Needed: ten a year of the lower half of a flooded fairing, 200 mm across outside, on an underwater vehicle. Stations run aft from the middle of the forward clamp band.

- It fits between the bands, 17.5 to 269.5 mm.
- It lies on two rings, 192 mm across. These have M4 threads at 28.5 and 258.5 mm, at 5, 48 and 76 degrees below horizontal on both sides.
- A separating tool reaches 6 mm holes in the rings at the same stations, 30 degrees down.
- The upper half meets it at mid-height. A flat bar joins them inside each seam, from 134 to 240 mm, its outer face 94 mm from the middle plane. Its M4 threads are at 143 mm, 8.4 mm below the seam, and on the seam at 173, 202 and 231 mm.
- Thruster tunnels of 80 mm bore open sideways at 86 mm, at mid-height, and downward at 208 mm.
- Up to five 0.25 kg ballast plates, 100 x 50.8 mm, lie inside at the keel at 98 mm, on two M5 screws 80 mm apart.
- It must drain. Salt water, sun.

Water stands on both sides, so the cover carries only handling loads and the ballast. A 4 mm skin of ASA, which resists sunlight, is enough. At ten a year a mould would not pay. It is printed on end, sanded and painted.

The skin runs from 17.7 to 269.3 mm and overlaps both rings. Twelve M4 button screws hold it there, in shallow flat seats. The edge lies 0.3 mm below mid-height, so the two halves never bind. Along the seam the wall has inner flats for the joining bars. Three screws on each side sit half in this cover and half in the upper one, so they pin both edges.

The side tunnel leaves a half-round in each edge, and the lower one a full 80 mm hole. A pad 100 mm long gives the ballast a level seat on the curved keel, and the M5 heads are sunk from below. Two 5 mm holes at the keel drain the space ahead of and behind the pad.

CAD program (CadQuery, mm):

```python
"""Lower bow cover. X runs aft from the vehicle's nose tip: the middle of the forward clamp band is at x = 270. Z runs up from the hull's axis."""

from math import cos, radians, sin
import cadquery as cq

HULL_R = 100
JOINTS = (270, 557)
SKIN = 4
VENT_D = 5
BOW_VENTS = (310, 426)
SEAT_R = HULL_R - SKIN
SEAM = 0.3  # between a half shell and the hull's middle plane
PRISE_AT, PRISE_ANGLES, PRISE_D = 28.5, (-30, 210), 6  # the rings' blind holes for the tool that pulls a joint apart; the cover is cut through above them, 0.5 wider
SHOULDER = 17.7
COVER_SCREW_AT = 28.5
LOWER_SCREWS = (-5, -48, -76)
STRAP_Y = 94
STRAP_Z = 8.4
STRAP_SEAT = 99.2
BOW_STRAP, BOW_PAIR_X, BOW_SEAM_XS = (404, 510), 413, (443, 472, 501)
SWAY_X = 356
HEAVE_X = 478
TUNNEL_R = 40
WEIGHT = (100, 50.8, 6.35)
WEIGHT_PITCH = 80
BOW_TRIM = (368, 0, -90)
BOW_TRIM_SEAT = -97
CLEAR = {4: 4.5, 5: 5.5}


def polar(r, angle):
    return -r * cos(radians(angle)), r * sin(radians(angle))


def both_sides(angles):
    return [a for angle in angles for a in (angle, 180 - angle)]


def radial(x, angle, r):
    """A place on the hull whose Z points outward."""
    return cq.Plane((x, *polar(r, angle)), (1, 0, 0), (0, *polar(1, angle)))


def beam(x, y, z):
    """A place whose Z points out to the side on which it lies."""
    return cq.Plane((x, y, z), (1, 0, 0), (0, y, 0))


def down(x, y, z):
    return cq.Plane((x, y, z), (1, 0, 0), (0, 0, -1))


def sink(body, places, d, depth, above=0.0):
    """Round holes or seats with a flat floor, from `above` each place down to `depth` under it."""
    for place in places:
        tool = cq.Workplane(place).workplane(offset=-depth).circle(d / 2).extrude(depth + above)
        body = body.cut(tool)
    return body


def screw_seats(body, places, size, depth, head, above=6):
    body = sink(body, places, CLEAR[size], depth)
    return sink(body, places, head, 0, above)


def strap_seats(xs, z):
    return [beam(x, y, z) for x in xs for y in (-STRAP_SEAT, STRAP_SEAT)]


# The half shell, with the flats that its seam straps lie on
start, end = JOINTS[0] + SHOULDER, JOINTS[1] - SHOULDER
cover = (
    cq.Workplane("YZ", origin=(start, 0, 0))
    .circle(HULL_R)
    .circle(SEAT_R)
    .extrude(end - start)
)
flats = (
    cq.Workplane("XY", origin=(sum(BOW_STRAP) / 2, 0, 0))
    .pushPoints([(0, -STRAP_Y - 1.5), (0, STRAP_Y + 1.5)])
    .box(BOW_STRAP[1] - BOW_STRAP[0] + 4, 3, 40)
)
upper_half = (
    cq.Workplane("XY", origin=((start + end) / 2, 0, -SEAM))
    .rect(end - start + 20, 2 * HULL_R + 20)
    .extrude(HULL_R + 10)
)
cover = cover.union(flats).cut(upper_half)

# Screws into the rings and the seam straps
ring_seats = [
    radial(x, a, HULL_R - 0.6)
    for x in (JOINTS[0] + COVER_SCREW_AT, JOINTS[1] - COVER_SCREW_AT)
    for a in both_sides(LOWER_SCREWS)
]
cover = screw_seats(cover, ring_seats, 4, 6, 8.4)
cover = screw_seats(cover, strap_seats([BOW_PAIR_X], -STRAP_Z), 4, 6, 8.4)
stations = (JOINTS[0] + PRISE_AT, JOINTS[1] - PRISE_AT)
cover = sink(cover, [radial(x, a, HULL_R) for x in stations for a in PRISE_ANGLES], PRISE_D + 0.5, 6, 1)

# Thruster tunnels
sway = cq.Workplane("XZ").center(SWAY_X, 0).circle(TUNNEL_R).extrude(HULL_R + 1, both=True)
heave = cq.Workplane("XY").center(HEAVE_X, 0).circle(TUNNEL_R).extrude(HULL_R + 1, both=True)
cover = cover.cut(sway).cut(heave)

cover = screw_seats(cover, strap_seats(BOW_SEAM_XS, 0), 4, 6, 8.4)
cover = sink(cover, [radial(x, -90, HULL_R) for x in BOW_VENTS], VENT_D, 6, 1)

# the pad of the trim plates
pad = cq.Workplane("XY", origin=BOW_TRIM).rect(WEIGHT[0], WEIGHT[1] - 10).extrude(-6.5)
cover = cover.union(pad)
trim_seats = [down(BOW_TRIM[0] + x, 0, BOW_TRIM_SEAT) for x in (-WEIGHT_PITCH / 2, WEIGHT_PITCH / 2)]
cover = screw_seats(cover, trim_seats, 5, 8, 10.4)

result = cover
```
